Stranded wire frays in a terminal, so a ferrule's conducting part is crimped round the strands to make one stiff pin. 5 million are wanted a year.

Distances run back from the front face of the plastic collar that holds it:

- Collar: a 2.02 mm hole, then a seat opening at 40° from the axis. The seat's cone measures 2.1 mm across at 2.1 mm back, and its edge with the hole is rounded to 0.6 mm. A 2.92 mm recess lies from 2.59 to 2.82 mm back; from there a 40° funnel widens.
- In front of the face: 8 mm of bare pin, with DIN 46228-4's 0.15 mm wall.
- Conductor: 1.5 mm² copper, bundle about 1.6 mm, entering through the funnel with up to 5 N. No strand may catch.
- Crimped, it holds 40 N, takes 10 N on its tip and carries 17.5 A at up to 105 °C.

Crimping needs a metal that yields easily and conducts well: annealed copper, tinned against oxide. The standard's 0.15 mm wall round a 1.8 mm bore gives the bundle 0.1 mm a side and makes the tube 2.1 mm outside, a press fit in the 2.02 mm hole against the 10 N. The wall's 0.92 mm² sees 44 N/mm² if it carries the 40 N alone; the crimp must be tested.

The inner end flares at 40° to 3.0 mm. It rests on the seat against the 5 N, and its inside face continues the collar's funnel. The rim is a short cylinder, tight in the 2.92 mm recess, so that strands don't catch on it. Radii of 0.6 mm outside and 0.75 mm inside keep the wall even at the bend.

Drawn tube is cut to length and flared in one press stroke, so the crimped length stays soft. Opening the end 43% is near copper's limit: check for splits.

The part in build123d (millimetres):

```python
"""Sleeve. Tinned copper tube with a flare that gathers the strands. The origin is at the throat,
where the outsides of tube and flare meet, 2.1 mm back from the collar's front face. Z points forward, to the tip."""

from math import radians, sin, tan
from build123d import *

CONTACT = 8  # bare tube for crimp die and terminal, DIN 46228-4
BORE_D = 1.8
WALL = 0.15  # DIN 46228-4
BURIED = 2.1  # straight tube inside the collar, from its front face to the throat
FLARE_D = 3
FLARE_ANGLE = 40  # from the axis, for flare and funnel
FLARE_ROOT = 0.6  # radius where tube and flare meet
GRIP = 0.08  # interference on the tube and on the flare's rim


def slope(angle):
    return tan(radians(angle))


def on_flare(d, depth=0):
    """The point (r, z) at diameter d on the cone that lies depth inside the flare's outside; z from the throat."""
    return d / 2, (TUBE_D - d) / 2 / slope(FLARE_ANGLE) - depth / sin(radians(FLARE_ANGLE))


TUBE_D = BORE_D + 2 * WALL
TUBE_H = CONTACT + BURIED
RECESS_D = FLARE_D - GRIP
RIM_Z = on_flare(RECESS_D, WALL)[1]  # where the funnel meets the flare's inside, from the throat


def corner(sketch, point):
    """The corner of a section at that point."""
    return sketch.vertices().sort_by_distance((*point, 0))[0]


with BuildPart() as sleeve:
    with BuildSketch(Plane.XZ) as wall:
        Polygon(
            (TUBE_D / 2, TUBE_H), (BORE_D / 2, TUBE_H), on_flare(BORE_D, WALL), on_flare(RECESS_D, WALL),
            (FLARE_D / 2, RIM_Z), on_flare(FLARE_D), on_flare(TUBE_D), align=None)
        fillet(corner(wall, on_flare(TUBE_D)), FLARE_ROOT)
        fillet(corner(wall, on_flare(BORE_D, WALL)), FLARE_ROOT + WALL)
    revolve(axis=Axis.Z)

result = sleeve.part
```
